Chips that land on the moving belt of a slide module ride with it into the end housings and get under the pulley. We want a small guard at each entry. The housing has a notch in its top edge for it: 46.6 wide, 8 high, 12 deep along the belt, lower corners of radius 2.6, open upward and toward the carriage. From the notch's floor, the belt's back lies 2.6 mm lower; the belt is 25 wide and runs through a window 30 wide, which cuts through the notch's floor along its whole depth. In the notch's back wall are two M3 threads, 38.4 apart and 4 mm above the floor. At the end of its travel the carriage comes within 2.5 mm of the open face, so nothing may stand out there. The belt must never rub. Load: chips only. Quantity: 600 a year.

The work is done by a lip that hangs down from the block over the belt. It is 2.1 mm deep, which leaves 0.5 mm to the belt's back: close enough to hold back chips, with room for a belt that flutters a little. At 26.5 mm it is 0.75 mm wider than the belt on each side and still free of the window.

The block itself fills the notch, 46 x 12 x 8 mm, with 0.3 mm at each side and the same 2.6 mm corner radius. The screws go in from the carriage's side, because the notch is open there, so their heads are sunk 3.2 mm and lie below the face.

All of it is one outline with two holes. I mill it from 6061-T6 bar on a carrier, face the carrier off, tumble the edges and anodise it red.

The model, in build123d:

```python
"""Stop insert, the guard over the belt. x across the belt; y up from the block's mid-height, so the notch's floor is at y = -4; z from the notch's back wall toward the carriage."""

from build123d import *

CLEAR = {3: 3.4, 4: 4.5, 5: 5.5}
BREAK = 0.3  # the top edge on the carriage's side
PROFILE_H = 69
HOUSING_H = 77
M3_SINK_D = 6
M3_SINK = 3.2
INSERT_W = 46
INSERT_L = 12
INSERT_H = HOUSING_H - PROFILE_H
INSERT_SCREWS = 38.4
INSERT_R = 2.6
INSERT_EDGE = 0.5
WIPER_W, WIPER_H, WIPER_R = 26.5, 2.1, 1.5  # the insert's lip ends 0.5 over the belt, and stops the chips that ride on it
SIDES = (-1, 1)
INSERT_HOLES = [(s * INSERT_SCREWS / 2, 0) for s in SIDES]

with BuildPart() as insert:
    with BuildSketch() as outline:
        Rectangle(INSERT_W, INSERT_H)
        fillet(outline.vertices().group_by(Axis.Y)[0], INSERT_R)
        chamfer(outline.vertices().group_by(Axis.Y)[-1], INSERT_EDGE)
        with Locations((0, -INSERT_H / 2)):  # lip over the belt
            Rectangle(WIPER_W, WIPER_H, align=(Align.CENTER, Align.MAX))
        fillet(outline.vertices().group_by(Axis.Y)[1].sort_by(Axis.X)[1:3], WIPER_R)
    extrude(amount=INSERT_L)
    chamfer(insert.edges().group_by(Axis.Z)[-1].sort_by(Axis.Y)[-1], BREAK)
    with Locations(*[(x, y, INSERT_L) for x, y in INSERT_HOLES]):
        CounterBoreHole(CLEAR[3] / 2, M3_SINK_D / 2, M3_SINK)

result = insert.part
```
